The front ring of a 60 mm car gauge is the part that buyers see, and it also holds the gauge shut. Heights are from the rear face of the housing's flange.

The flange is 58.8 mm across at its front, 58.66 mm at its rear and 4.0 mm thick, with a 0.4 mm radius on its rear edge and one flat, 0.5 mm deep. Behind it the housing is 56.6 mm across, with a 0.4 mm radius in the corner between them. A rubber seal, 53.6 mm inside, 2 mm wide and 2.3 mm high, lies over the joint between the flange's front and the window's rim, which is level with it, and must stay squeezed by 10 to 30%. The window's face is at 4.7 mm and must not be touched. The dial is to be seen over 51 mm.

Outside diameter is 60 ±0.3 mm, to suit standard pods. There is no room for screws and no time for glue. The finish must be dark and bear handling and cabin heat to 70 °C. Yearly need: 20,000.

With no screws or glue, the ring itself must close the joint. It is aluminium 5052-H32 sheet, 0.4 mm thick: blanked, drawn, pierced, polished and anodised dark. At assembly it is pressed down on the seal and its rear edge is rolled under the flange.

The rolled edge reaches in to 57 mm diameter, a hook of 0.8 mm, or 0.3 mm at the flange's flat. That flat is the weak place. All round, the hook's edge is drawn 0.05 mm into the radius in the corner behind the flange; rolled in place, it will bear on that radius and stand that much off the flange. Nothing stops the ring hard, so the press must set the height.

The face slopes inward at 27° to the 51 mm opening, whose edge stays 0.2 mm off the window. Over the seal the sheet leaves about 1.8 mm, which squeezes it by a fifth. Front bends have inside radii of two thicknesses or more, for drawing. The rear one is 0.4 mm and follows the flange's edge.

CAD program (OpenSCAD, mm):

```openscad
// Bezel, with its front toward +z. The dial's face is at z = 0; the flange's rear face, from which the brief measures, is at z = 3.5.

$fn = 96;

LENS_T = 2;
LENS_Z = 6.2;
FLANGE_Z = 3.5;
BEZEL_D = 60;
OPENING_D = 51;
CREST_D = 55.6;
CREST_R = 3;
BEZEL_SLOPE = 27;
LIP_LAND = 0.3;  // flat at the opening, so that the punch meets the sheet square
BEZEL_T = 0.4;
LIP_GAP = 0.2;
CRIMP_D = 57;

rolled = true;

// Corners and bend radii of the sheet at d outside its middle, from the opening to the rear edge,
// which is straight until it is rolled.
function bezel_line(d, rolled = true) =
    let (
        half = BEZEL_T / 2,
        lip = LENS_Z + LENS_T + LIP_GAP + half,
        crest = lip + ((CREST_D - OPENING_D) / 2 - LIP_LAND) * tan(BEZEL_SLOPE),
        skirt = BEZEL_D / 2 - half,
        under = FLANGE_Z - half,
        shift = d * tan(BEZEL_SLOPE / 2),
        front = [
            [OPENING_D / 2, lip + d],
            [OPENING_D / 2 + LIP_LAND - shift, lip + d],
            [CREST_D / 2 - shift, crest + d],
            [skirt + d, crest + d]
        ],
        radii = [2.5 * BEZEL_T - d, CREST_R + d, 2.5 * BEZEL_T + d]
    )
    rolled
        ? [concat(front, [[skirt + d, under - d], [CRIMP_D / 2, under - d]]),
           concat(radii, [1.5 * BEZEL_T + d])]
        : [concat(front, [[skirt + d, under - (skirt - CRIMP_D / 2) + 0.7 * BEZEL_T]]),
           radii];

// Arc of radius r that rounds the corner p between a and b.
function bend(a, p, b, r) =
    let (
        u = (p - a) / norm(p - a),
        v = (b - p) / norm(b - p),
        turn = atan2(cross(u, v), u * v),
        side = sign(turn),
        centre = p - u * r * tan(abs(turn) / 2) + side * r * [-u[1], u[0]],
        start = atan2(u[1], u[0]) - side * 90,
        steps = ceil($fn * abs(turn) / 360)
    )
    [for (k = [0 : steps])
        let (angle = start + turn * k / steps)
        centre + r * [cos(angle), sin(angle)]];

// Line of the sheet with its inner corners rounded; the ends stay sharp.
function bent(line) =
    let (points = line[0], radii = line[1])
    [
        points[0],
        for (i = [1 : len(radii)])
            each bend(points[i - 1], points[i], points[i + 1], radii[i - 1]),
        points[len(points) - 1]
    ];

function reversed(points) = [for (i = [len(points) - 1 : -1 : 0]) points[i]];

module profile() {
    outer = bent(bezel_line(BEZEL_T / 2, rolled));
    inner = bent(bezel_line(-BEZEL_T / 2, rolled));
    polygon(concat(outer, reversed(inner)));
}

rotate_extrude($fn = 360)
    profile($fn = 96);
```
